Two 50 mm cylinders open at the rear face of an indexing table, and this part closes them and feeds them with air at up to 8 bar. Places are (x, z) on that face, from the middle of its lower edge; left, right and x are as seen from the table's front, with x growing to the right. The cylinders lie at (±68, 37), each with an O-ring seat 56 mm across. Air arrives from the housing at (-100, 50) for the right cylinder and at (-100, 24) for the left one, and the housing has an O-ring seat 8 mm across at each of these inlets; passages must be at least 2.5 mm. The housing has M6 threads at (±95, 60), (±95, 14) and (0, 37). A stop pin with a 10 mm spigot, 8 long, stands in the left cylinder's centre and may push with 1,600 N. The face is 270 wide and 69 high, and up to 30 mm may stand out behind it. 500 a year, in oil mist.

A flat plate can be lid and manifold in one, so no pipes are needed. It is milled from 6061-T6, 212 x 68 x 13 mm, and anodised. Air pushes on one seat at a time: 2,463 mm² × 0.8 MPa = 1,970 N, carried mostly by the three M6 screws round it. All five heads are sunk 5 mm, so they leave nothing standing out.

The passages are 2.5 mm cross drillings at mid-thickness, from the left edge. The upper one is 160 mm long and needs gun drilling; the lower one is 24 mm. Holes of 3 mm from the inner face meet them at the inlets and at (54, 50) and (-82, 24), both well inside the cylinders. The mouths are tapped M3 for plugs. A third drilling from the top edge gives a test point on the long passage.

Both drillings pass the screw heads with 2 mm of metal. The pin's hole is 8.5 deep and stays blind, so it can't leak.

The part in FreeCAD (millimetres):

```python
"""Rear plate. x and y are the x and z of the housing's face; the inner face lies at z = 0 and the outer one at -13."""

import FreeCAD as App
import Part
from FreeCAD import Vector


def both(x, z):
    return [(-x, z), (x, z)]


M3 = (3, 0.5, 2.5)
CLEAR = {4: 4.5, 6: 6.6, 8: 9}  # ISO 273 clearance holes
SINK = {4: 9, 6: 13.5}  # countersinks for ISO 10642
LEAD = 0.5  # chamfer on the outline's corners
EDGE = 0.3
CORNER_Z = 69
RACK_X, RACK_Z = 68, 37
RACK_AXES = both(RACK_X, RACK_Z)
LINE_A, LINE_B = (-100, 50), (-100, 24)  # air inlets from the housing: A for the right cylinder, B for the left
FEED_D = 3
REAR_W, REAR_T, REAR_Z, REAR_CHAMFER = 212, 13, 1, 0.7
REAR_SCREWS = both(95, RACK_Z + 23) + both(95, RACK_Z - 23) + [(0, RACK_Z)]
REAR_SINK = 5
TEST_PORT = (-53, LINE_A[1])
OUTLET_A, OUTLET_B = (54, LINE_A[1]), (-82, LINE_B[1])
REAR_FEEDS, REAR_FEED_DEPTH, PLUG_TAP_DEPTH = [LINE_A, LINE_B, OUTLET_A, OUTLET_B], 8, 4
PIN_SPIGOT = (10, 8)
REAR_DRILLINGS = [*[((-REAR_W / 2, z, -REAR_T / 2), (1, 0, 0), REAR_W / 2 + x) for x, z in (OUTLET_A, OUTLET_B)],
                  ((TEST_PORT[0], CORNER_Z, -REAR_T / 2), (0, -1, 0), CORNER_Z - TEST_PORT[1])]
UP, DOWN = Vector(0, 0, 1), Vector(0, 0, -1)


def drill(at, way, d, depth):
    """A drilling from its mouth into the metal."""
    return Part.makeCylinder(d / 2, depth, at + way * depth, way * -1)


def countersink(at, way, size):
    return Part.makeCone(SINK[size] / 2, CLEAR[size] / 2, (SINK[size] - CLEAR[size]) / 2, at, way)


def rear_outline():
    x, low, high = REAR_W / 2, REAR_Z, CORNER_Z
    points = [(-x + LEAD, low), (x - LEAD, low), (x, low + LEAD), (x, high - LEAD),
              (x - LEAD, high), (-x + LEAD, high), (-x, high - LEAD), (-x, low + LEAD)]
    points.append(points[0])
    return Part.Face(Part.makePolygon([Vector(*p, 0) for p in points]))


plate = rear_outline().extrude(DOWN * REAR_T)
plate = plate.makeChamfer(REAR_CHAMFER, [e for e in plate.Edges if e.CenterOfMass.z > -1e-5])

for x, y in REAR_SCREWS:
    seat = Vector(x, y, -REAR_T + REAR_SINK)
    plate = plate.cut(drill(Vector(x, y, -REAR_T), UP, SINK[6], REAR_SINK))
    plate = plate.cut(drill(seat, UP, CLEAR[6], REAR_T))
    plate = plate.cut(countersink(seat, UP, 6))
plate = plate.makeChamfer(EDGE, [e for e in plate.Edges if e.CenterOfMass.z < -REAR_T + 1e-5])

plate = plate.cut(drill(Vector(*RACK_AXES[0], 0), DOWN, PIN_SPIGOT[0], PIN_SPIGOT[1] + 0.5))
for place in REAR_FEEDS:
    plate = plate.cut(drill(Vector(*place, 0), DOWN, FEED_D, REAR_FEED_DEPTH))
for at, way, depth in REAR_DRILLINGS:
    plate = plate.cut(drill(Vector(*at), Vector(*way), M3[0], PLUG_TAP_DEPTH))
    plate = plate.cut(drill(Vector(*at), Vector(*way), M3[2], depth))

result = plate.removeSplitter()
Part.show(result)
```
